The compressor's intake valve hangs on a steel stem that slides 15 mm up or down whenever the machine loads or idles. Please design the bearing for this stem. One per valve, 800 a year.

Heights are from the floor of the spring's seat in the aluminium valve body:
- Below the floor, a 16 mm bore runs through 12 mm of metal into the air intake.
- The seat is 30 mm across and sunk 4 mm deep. A return spring, 25 mm inside and 29 mm outside, stands in it, and the seat's rim centres it.
- Above, a piston's underside comes down to 17 mm.
- The stem is ground to 11.94 mm. The valve disc closes 78 mm below the floor and may stray sideways by 0.5 mm.

Air under the piston reaches 11.5 bar. It may leak along the stem, since a 3 mm hole vents the same room on purpose. The side load is small; oil mist is the only lubricant. The bearing must not work loose downward.

A steel stem that slides in oil mist wants a bearing metal, and aluminium is none. So I turn a bush from tin bronze and press it into the body from above.

The pressed part is 16.05 mm across in the 16 mm bore, with a tapered lead-in, and fills the 12 mm of metal. A 21 mm collar rests on the seat's floor. It fixes the height, and air pressure under the piston pushes it down onto that floor, never through it.

The collar is 14 mm high. It stands inside the spring with 2 mm of room all round, stays 3 mm under the piston at its lowest, and lengthens the bearing to 26 mm.

The bore is turned to 12 mm. The press fit closes it by 0.03 to 0.04 mm, which would leave the stem only 0.02 to 0.03 mm, so it is reamed to 12 mm again once the bush sits in the body. The stem then has at most 0.06 mm of play. At the disc that allows 0.03 + 66 × 0.06 / 26 = 0.18 mm to each side. Outside and bore are cut in one holding, to keep them concentric.

CAD program (build123d, mm):

```python
"""Intake guide. Guides the poppet's stem; its collar stands inside the spring."""

import math
from build123d import *

RIGHT = (1, 0, 0)
FRONT = (0, 1, 0)
UP = (0, 0, 1)
CENTRE = (0, 0)
SPOT = 2
CYLINDER_Z = 112
GUIDE_Z = CYLINDER_Z - 14
STEM_D = 12
GUIDE_D = 16
SPRING_SEAT_Z = CYLINDER_Z - 4


def across(axis, at=0):
    """The sketch plane at that height, and the way in which heights rise."""
    if isinstance(axis, Plane):
        return axis.offset(at), axis.z_dir
    plane, way = {"x": (Plane.YZ, RIGHT), "y": (Plane.XZ, FRONT), "z": (Plane.XY, UP)}[axis]
    return Plane(origin=Vector(way) * at, x_dir=plane.x_dir, z_dir=plane.z_dir), Vector(way)


def rounded_path(points, radii, close=False):
    """Straight lines through the points, with a tangent arc at each corner that has a radius. A negative one is a chamfer."""
    points, stations = [Vector(p) for p in points], []
    for k, (corner, radius) in enumerate(zip(points, radii)):
        if not radius or not close and k in (0, len(points) - 1):
            stations.append((corner,))
            continue
        back, on = (points[k - 1] - corner).normalized(), (points[(k + 1) % len(points)] - corner).normalized()
        if radius < 0:
            stations += [(corner - back * radius,), (corner - on * radius,)]
            continue
        half = math.radians(back.get_angle(on)) / 2
        crown = corner + (back + on).normalized() * (radius / math.sin(half) - radius)
        stations.append((corner + back * (radius / math.tan(half)), crown, corner + on * (radius / math.tan(half))))
    edges = []
    for k, here in enumerate(stations):
        if len(here) == 3:
            edges.append(Edge.make_three_point_arc(*here))
        there = stations[(k + 1) % len(stations)]
        if (close or k + 1 < len(stations)) and (there[0] - here[-1]).length > 1e-6:
            edges.append(Edge.make_line(here[-1], there[0]))
    return Wire(edges)


def outline_face(outline):
    """A face from corners (u, v) or (u, v, radius)."""
    return Face(rounded_path([p[:2] for p in outline], [p[2] if len(p) > 2 else 0 for p in outline], close=True))


def turned(profile, axis="z", centre=CENTRE, mode=Mode.ADD):
    """A profile of (radius, height) or (radius, height, fillet), revolved."""
    plane, way = across(axis)
    origin = plane.from_local_coords(centre)
    half = Plane(origin=origin, x_dir=plane.x_dir, z_dir=plane.x_dir.cross(way))
    revolve(half * outline_face(profile), Axis(origin, way), mode=mode)


foot, outer = GUIDE_Z - SPOT - SPRING_SEAT_Z, GUIDE_D / 2 + 0.025
with BuildPart() as guide:
    turned([(STEM_D / 2, foot), (outer - 0.4, foot), (outer, foot + 1.5), (outer, 0), (10.5, 0), (10.5, 14, -1), (STEM_D / 2, 14)])

result = guide.part
```
